Fixed jaw of a 1 kV outdoor cable connector; 300,000 a year. Datum: x on the bolt's axis, seals meeting at x 16; y along the cables.

- Main cable 7 to 16 mm at z -14, laid in sideways; branch to 11.5 mm at z 13.5, entering from either end.
- Two 1.5 mm blades moulded in at y ±10, from x 3.
- Seal bonded to plane x 13.5 and grooves: R7.5 to x 9.5, R6 to x 10.4.
- M8 bolt, 23 mm flat washer at x -5, pulling 7.5 kN, tilting 17.5° each way about x 17.
- Moving jaw 30.3 × 44 mm, guided, stopped after 16 mm by its catches: z 6.4 to 7.6 and 19.6 to 21.7, reaching y ±16.6, shoulders then at x 29.5. The arms that bear them reach in to x 10.5 when the seals meet, and deeper as the bolt tightens.
- Cap on either side: flange 21.6 × 1.1 mm, inner face y ±17.15, round end at x 36.2; oval 18.4 mm wide.
- 12 mm spring seats at x 13.5.

The jaw must insulate, carry 7.5 kN and guide three moving neighbours, so it is one moulding in flame-retardant, glass-filled nylon.

The washer has to tilt about x 17 with its face at x -5, so it rides on a crown of 22 mm radius. The bolt's hole fans from 10.6 mm long at the jaw's face to 22 mm at the crown, to let the bolt lean.

Side walls reach past the face as a shroud round the moving jaw, with 31 mm between them. Each holds a window for the catches, ending in a ledge at x 29.5, and a slot for the cap's flange. Windows and slots open toward the washer, so the tool's steel passes straight through them. With 0.5° of draft the slot narrows from 1.8 to 1.2 mm, which steadies the flange at its end.

Pockets and channels beside the blades core the thick jaw. The outermost channels, down to x 5, also take the moving jaw's arms.

CAD program (build123d, mm):

```python
"""Upper body."""

from math import cos, radians, tan
from build123d import *

DRAFT = 0.5
SLOPE = tan(radians(DRAFT))
JAW_W = 30.3
JAW_H = 44
FACE_X = 13.5
CABLE_Z = 13.5
AXIS_Z = JAW_H / 2
MAIN = (-14, 7.5, 9.5)  # groove: z, radius, x of its bottom
BRANCH = (CABLE_Z, 6, 10.4)
GROOVES = (MAIN, BRANCH)
OPEN = 16  # jaw travel from where the seals touch, for a main of 16 across
POCKET_Y, POCKET_W, POCKET_END = 4, 6, 18.2  # coring under the grooves
UPPER_POCKET = (9.6, 1.8)
BOLT_HOLE = 8.6
ROOM_W, UPPER_PARTING, BACK_W, BEVEL_X, EDGE_R = 31, 8, 25, 5.8, 1.2
PAD_H, PAD_L, PAD_W, PAD_R, PAD_FOOT = 5, 32, 22.6, 22, 1
WALL_Y, WALL_Z, WALL_END, WALL_ANGLE = 17.25, -6, 26.3, 55
RAIL_Y, RAIL_R, RAIL_X, SEAM = 19.5, 12.5, 25, 0.2
WINDOW_R, WINDOW_Y, SLOT_R, MOUTH_R, SLOT_Y, SLOT_W = 8.75, 15, 11.2, 9.8, 17.7, 1.8
SILL_L, KEEPER_L, KEEPER_H = 7, 2.4, 1.6  # the inner catches end their way between sill and keeper
ROOF_T, ROOF_END, ROOF_FALL = 1.8, 25, 0.7
ROOF_LEAD = (0.6, 6)  # chamfer under the roof's end
ROOF_POCKET_Z, ROOF_POCKET_W, ROOF_POCKET_PITCH = (20.8, 23.4), 5, 6.4  # coring
CHANNEL_W = 1.8
CHANNELS = ((6.85, -9, 9, -0.5), (14.3, -4.5, 0.6, 5), (14.6, 2.2, 23.4, 5))  # y, z0, z1, floor; the last takes the arms
ROCK = 17.5  # degrees that the jaws can tilt about the centre of the pad's crown; 95 with 4 mm2 takes 16
ROCK_X = PAD_R - PAD_H
ARMS = ((4.4, 6.4, 7.6), (19.6, 19.6, 21.7))  # two a side, astride the branch: z of lower edge, of catch, of upper edge
CATCH_X = 13.5
CATCH_PLAY = 0.2
LEDGE_X = CATCH_X + OPEN
BLADE_T, BLADE_Y, BLADE_BACK = 1.5, 10, 3  # two bridges of 12 mm2
TOOTH_PROUD, TOOTH_H, TOOTH_TIP, FLANK = 4, 2.8, 0.2, 0.2
GULLET, GULLET_H = 1.2, 2  # wide enough for the die, deep enough for the thickest insulation
POINT_PITCH, NOTCH = 1.2, 0.7  # the middle tooth has two points; a thin core lies in the notch and bears on its floor
RISE = 0.55  # of the side teeth: those of the branch butt with the points 1.1 to 1.4 apart, which spares a 4 mm2 core
SIDE_TEETH = {MAIN: (TOOTH_TIP, 0), BRANCH: (1.6, 8)}  # width of their tops; lean of the outer one, for the rock
TOOTH_BACK = {MAIN: 2, BRANCH: 0.5}  # run of a side tooth's outer flank, which braces it against the round core
BOLT_D = 8


def block(x0, x1, width, z0, z1, y=0, corner=0, round_end=False):
    """A block that has this section at x0 and narrows by the draft toward x1."""
    with BuildPart(mode=Mode.PRIVATE) as part:
        with BuildSketch(Plane((x0, y, (z0 + z1) / 2), x_dir=(0, 1, 0), z_dir=(x1 - x0, 0, 0))):
            RectangleRounded(width, z1 - z0, corner) if corner else Rectangle(width, z1 - z0)
        extrude(amount=abs(x1 - x0), taper=DRAFT)
        if round_end:
            fillet(part.edges().filter_by(Axis.Y).group_by(Axis.X)[-1], (z1 - z0) / 2 - 0.5)
    return part.part


def jaw_hollows(start, floor):
    """The cable grooves and the coring in the face of a jaw."""
    with BuildPart(mode=Mode.PRIVATE) as part:
        with BuildSketch(Plane.XZ):
            for z, radius, bottom in GROOVES:
                with Locations((bottom + radius, z)):
                    Circle(radius)
        extrude(amount=RAIL_Y, both=True)
        split(bisect_by=Plane.YZ.offset(FACE_X), keep=Keep.BOTTOM)
        for side in (-1, 1):
            for span in ((-POCKET_END, -start), (start, POCKET_END)):
                add(block(FACE_X, floor, POCKET_W, *span, side * POCKET_Y, 0.8))
    return part.part


def upper_hollows():
    """The same, with a row of pockets under the roof and a channel on both sides of each blade."""
    with BuildPart(mode=Mode.PRIVATE) as part:
        add(jaw_hollows(*UPPER_POCKET))
        for k in range(4):
            add(block(FACE_X, BLADE_BACK, ROOF_POCKET_W, *ROOF_POCKET_Z, (k - 1.5) * ROOF_POCKET_PITCH, 0.8))
        for y, z0, z1, floor in CHANNELS:
            add([block(FACE_X, floor, CHANNEL_W, z0, z1, side * y, 0.6) for side in (-1, 1)])
    return part.part


def rail_slots():
    """Window, flange slot and mouth of both cap rails, open toward the head. The window guides and stops the catches."""
    low, sill, keeper = CABLE_Z - WINDOW_R, ARMS[0][1] - CATCH_PLAY, ARMS[0][2] + CATCH_PLAY
    with BuildPart(mode=Mode.PRIVATE) as part:
        add(block(0, LEDGE_X, 5, low, CABLE_Z + WINDOW_R, WINDOW_Y + 2.5))
        with BuildSketch(Plane.XZ):
            with Locations((LEDGE_X, 0)):
                Polygon((-SILL_L, low), (0, low), (0, sill), (-KEEPER_L, sill), align=None)
                Polygon((0, keeper), (0, keeper + KEEPER_H), (-KEEPER_L, keeper + KEEPER_H), (-KEEPER_L, keeper + 0.6),
                        (1.2 - KEEPER_L, keeper), align=None)
        extrude(amount=JAW_W, both=True, mode=Mode.SUBTRACT)
        for radius, y, width in ((SLOT_R, SLOT_Y, SLOT_W), (MOUTH_R, SLOT_Y + 2, 4)):
            add(block(0, RAIL_X + radius, width, CABLE_Z - radius, CABLE_Z + radius, y, round_end=True))
        mirror(about=Plane.XZ)
    return part.part


def bolt_slot():
    """The bolt's hole in the upper body fans out toward the pad, so that the jaws can rock."""
    with BuildPart(mode=Mode.PRIVATE) as part:
        for x in (-PAD_H, FACE_X):
            with BuildSketch(Plane.YZ.offset(x)):
                length = 2 * (ROCK_X - x) * tan(radians(ROCK)) + BOLT_D / cos(radians(ROCK))
                SlotOverall(length, BOLT_HOLE + 2 * (FACE_X - x) * SLOPE, rotation=90)
        loft(ruled=True)
    return part.part


def upper_form():
    top, end = CABLE_Z + RAIL_R, RAIL_X + RAIL_R
    with BuildPart() as shroud:
        add(block(UPPER_PARTING, end, 2 * RAIL_Y, CABLE_Z - RAIL_R, top, round_end=True))
        fillet(shroud.edges().filter_by(lambda edge: abs(edge.center().Y) > WALL_Y and edge.center().X > FACE_X), 0.5)
    with BuildPart() as walls:
        add(block(UPPER_PARTING, end, 2 * WALL_Y, WALL_Z, CABLE_Z - WINDOW_R + 1))
        split(bisect_by=Plane((WALL_END, 0, WALL_Z), z_dir=(-tan(radians(WALL_ANGLE)), 0, 1)))
        fillet(walls.edges().sort_by_distance((WALL_END, 0, WALL_Z))[0], 4)
    with BuildPart() as roof:
        add(block(FACE_X, ROOF_END, 2 * RAIL_Y, top - ROOF_T, top + 1))
        tip = roof.faces().sort_by(Axis.X)[-1]
        chamfer(tip.edges().sort_by(Axis.Z)[0], *ROOF_LEAD, reference=tip)
    with BuildPart() as room:  # for the lower body
        add(block(end + 1, FACE_X, ROOM_W + 2 * (end + 1 - FACE_X) * SLOPE, -JAW_H, JAW_H))
        add(roof.part, mode=Mode.SUBTRACT)
    with BuildPart() as pad:  # the washer beds about 0.15 into its crown under full load
        with BuildSketch(Plane.XZ) as arch:
            with BuildLine():
                crown = CenterArc((ROCK_X, 0), PAD_R, 180 - ROCK, 2 * ROCK)
                Polyline(crown @ 1, (-PAD_FOOT, -PAD_L / 2), (0, -PAD_L / 2), (0, PAD_L / 2), (-PAD_FOOT, PAD_L / 2), crown @ 0)
            make_face()
            fillet(arch.vertices().group_by(Axis.X)[-2], 0.8)
        extrude(amount=BACK_W, both=True)
        with BuildSketch():
            Polygon((0, -BACK_W / 2), (0, BACK_W / 2), (-PAD_H - 0.5, PAD_W / 2), (-PAD_H - 0.5, -PAD_W / 2), align=None)
        extrude(amount=PAD_L, both=True, mode=Mode.INTERSECT)
    with BuildPart() as body:
        for x in (0, FACE_X):  # jaw
            add(block(UPPER_PARTING, x, JAW_W, -AXIS_Z, 0, corner=EDGE_R))
        add(block(UPPER_PARTING, 0, 2 * (RAIL_Y - SEAM), CABLE_Z - RAIL_R, top - SEAM))
        add([block(UPPER_PARTING, 0, 2 * WALL_Y, WALL_Z, CABLE_Z), shroud.part, walls.part])
        split(bisect_by=Plane((BEVEL_X, 0, top - SEAM), z_dir=(ROOF_FALL, 0, -BEVEL_X)))
        fillet(body.edges().group_by(Axis.X)[0].sort_by(Axis.Z)[-1], EDGE_R)
        for side in (-1, 1):  # bevels of the back
            split(bisect_by=Plane((0, side * BACK_W / 2, 0), z_dir=(RAIL_Y - BACK_W / 2, -side * BEVEL_X, 0)))
        add(pad.part)
        for hollow in (room.part, rail_slots(), upper_hollows(), bolt_slot()):
            add(hollow, mode=Mode.SUBTRACT)
    return body.part


def upper_inserts():
    return [Location((0, y, 0), (90, 0, 0)) * make_blade() for y in (-BLADE_Y, BLADE_Y)]


def comb(groove):
    """Corners of the teeth in one groove: a middle tooth with two points, between two side teeth."""
    (z, _, bottom), (land, lean) = groove, SIDE_TEETH[groove]
    tip, point = bottom + TOOTH_PROUD, (POINT_PITCH + TOOTH_TIP) / 2
    root, floor, side = tip - TOOTH_H, tip - GULLET_H, point + FLANK + GULLET
    corners, slope = [], tan(radians(lean))
    for way, fall in ((-1, 0), (1, slope)):
        top = [(tip + RISE + side * slope / 2 - at * fall, at) for at in (side, side + land)]
        half = [(tip - NOTCH, TOOTH_TIP / 2), (tip, point - TOOTH_TIP), (tip, point), (floor, point + FLANK), (floor, side),
                *top, (root, side + land + TOOTH_BACK[groove])]
        corners += [(x, z + way * at) for x, at in half[::way]]
    return corners


def blade_outline():
    """Corners of a blade in the flat: a bridge with a comb at each end."""
    front = comb(MAIN) + comb(BRANCH)
    return [(BLADE_BACK, front[0][1]), *front, (BLADE_BACK, front[-1][1])]


def make_blade():
    with BuildPart() as blade:
        with BuildSketch() as flat:
            Polygon(*blade_outline(), align=None)
            fillet(flat.vertices().group_by(Axis.X)[0], BLADE_T)
        extrude(amount=BLADE_T / 2, both=True)
    return blade.part


form = upper_form()
inserts = upper_inserts()

with BuildPart() as part:
    add(form)
    add(inserts, mode=Mode.SUBTRACT)

result = part.part
```
